We need the skin of a magnetic whiteboard, one for the front and the same for the back: 3,000 a year. People write on it with dry-wipe markers, hang paper with magnets and wipe it daily with liquid cleaner.

Take the shoulder of the rail under the board as zero height. A tongue rises from the shoulder to 16 mm, a 12 mm wooden core runs from 17 to 988 mm, and the top rail starts at 989 mm. The skin lies flat on all three. The top rail has a flange whose underside is at 1,035.5 mm. In front, a shelf hides everything below 12 mm.

At the sides, posts stand 1,464 mm apart with grooves 8 mm deep. Rubber strips close the grooves against the skins, front and back. Cleaner must run off without reaching the core or standing against a cut edge. Each skin may weigh up to 8 kg.

Magnets call for steel, and the writing coat is best bought already on the sheet. The skin is therefore cut from galvanised steel that is primed and dry-wipe lacquered on the coil. It is 0.5 mm thick: 1.478 x 1.034 m x 0.5 mm x 7,850 kg/m³ = 6.0 kg. At 0.8 mm it would weigh 9.6 kg and miss the limit. The core behind it gives the stiffness.

It is a plain rectangle, 1,478 x 1,033.5 mm, with no bends or holes to break the lacquer. The upper and side edges are covered. The sides enter the grooves by 7 mm and stop 1 mm short of the floors. The top edge meets the underside of the flange.

The lower edge stops 2 mm above the rail's shoulder, so it does not stand in liquid. It laps 14 mm over the tongue, which leads cleaner down outside the core.

The model, in FreeCAD:

```python
"""Writing face, laid flat: y runs up from its lower edge, 2 mm above the rail's shoulder.

The constants count heights from the floor, where the shoulder is at SHELF_Z.
"""

import FreeCAD as App
import Part
from FreeCAD import Vector

WIDTH, HEIGHT = 1500, 1775
POST_W = 18
GROOVE_D = 8
CAP_T = 2
POST_TOP = HEIGHT - CAP_T
INNER = WIDTH - 2 * POST_W
SPAN = INNER + 2 * GROOVE_D
PANEL_W = SPAN - 2
SHELF_T = 12
SHELF_TOP = 747
SHELF_Z = SHELF_TOP - SHELF_T
FACE_T = 0.5
DRIP_GAP = 2
BOARD_TOP = POST_TOP - 1
FLANGE_T = 1.5
FACE_Z = SHELF_Z + DRIP_GAP
FACE_H = BOARD_TOP - FLANGE_T - FACE_Z

face = Part.makeBox(PANEL_W, FACE_H, FACE_T, Vector(-PANEL_W / 2, 0, 0))

result = face
Part.show(result)
```
